- Male contact of a motor's M17 connector, for a socket made for 1 mm pins.
- It carries 3.4 A steadily and 4 A at peak, at 48 V.
- Depths from the connector's mouth: the tip starts at 3.0 mm. A plastic insert guides the pin in a 1.08 mm hole up to 8.3 mm.
- From 8.3 to 9.6 mm there is a pocket of 2.18 mm, closed from behind, that must hold the pin both ways against plugging forces.
- Behind that, a chamber of 1.68 mm runs to 15 mm.
- Wire: 0.5 mm² in 19 strands, 0.9 mm across, crimped on before the pin goes in. The worker must see that it is fully home.
- The contact must stay bright through repeated plugging.
- Eight in each connector, 160,000 a year.

A pin with a collar in the middle would waste most of a turned bar: the collar is 2.1 mm across, the tip only 1.0. At 160,000 a year it is cold-headed from brass C260, which upsets and crimps without cracking, then drilled. Gold over nickel keeps the contact bright.

The collar fills its pocket from 8.3 to 9.56 mm and leaves 0.04 mm of float, so the pin is held both ways with no press fit. The tapered tip finds the socket.

The barrel is 1.6 mm across and ends at 13.5 mm, 1.5 mm inside its chamber. Its bore of 0.95 mm takes the 0.9 mm strand and leaves a wall of 0.325 mm to crimp. The bore is 3.5 mm deep. A 0.4 mm sight hole near its bottom shows whether the wire is home.

At 4 A the 1 mm tip carries 4/0.785 = 5.1 A/mm², which is modest for so short a pin.

The part in build123d (millimetres):

```python
"""Power pin."""

from math import radians, tan
from build123d import *

DRILL_POINT = 140
JOINT_DEPTH = 9.6
PIN_TIP = 3.0
WELL_FLOOR = 7.0
POWER_PIN = dict(tip=1.0, floor=WELL_FLOOR, collar=2.1, barrel=1.6, bore=0.95)  # for 0.5 mm2 in 19 strands, 0.9 across
COLLAR_DEPTH = 8.3
PIN_FLOAT = 0.04
PIN_END = 13.5
CRIMP_DEPTH = 3.5
SIGHT_HOLE_D = 0.4
UP = (Align.CENTER, Align.CENTER, Align.MIN)
CUT = Mode.SUBTRACT


def lathe(profile, mode=Mode.ADD, plane=Plane.XZ, axis=Axis.Z):
    """Revolves a profile of (radius, height) points."""
    with BuildSketch(plane) as sketch:
        Polygon(*profile, align=None)
    revolve(sketch.sketch, axis, mode=mode)


def pin_profile(pin):
    """The pin as headed, with its barrel still solid."""
    tip, collar, barrel = (pin[k] / 2 for k in ("tip", "collar", "barrel"))
    front, back = COLLAR_DEPTH, JOINT_DEPTH - PIN_FLOAT
    return [(0, PIN_TIP), (tip * 0.55, PIN_TIP), (tip, PIN_TIP + tip), (tip, front), (collar, front), (collar, back), (barrel, back), (barrel, PIN_END), (0, PIN_END)]


SIGHT_HOLE_DEPTH = PIN_END - CRIMP_DEPTH + 2 * SIGHT_HOLE_D
pin = POWER_PIN

bore = pin["bore"] / 2
with BuildPart() as part:
    lathe(pin_profile(pin))
    lathe([(0, PIN_END), (bore, PIN_END), (bore, PIN_END - CRIMP_DEPTH + bore / tan(radians(DRILL_POINT / 2))), (0, PIN_END - CRIMP_DEPTH)], CUT)
    with Locations((0, 0, SIGHT_HOLE_DEPTH)):
        Cylinder(SIGHT_HOLE_D / 2, pin["barrel"], rotation=(0, 90, 0), align=UP, mode=CUT)  # shows that the wire is home

result = part.part
```
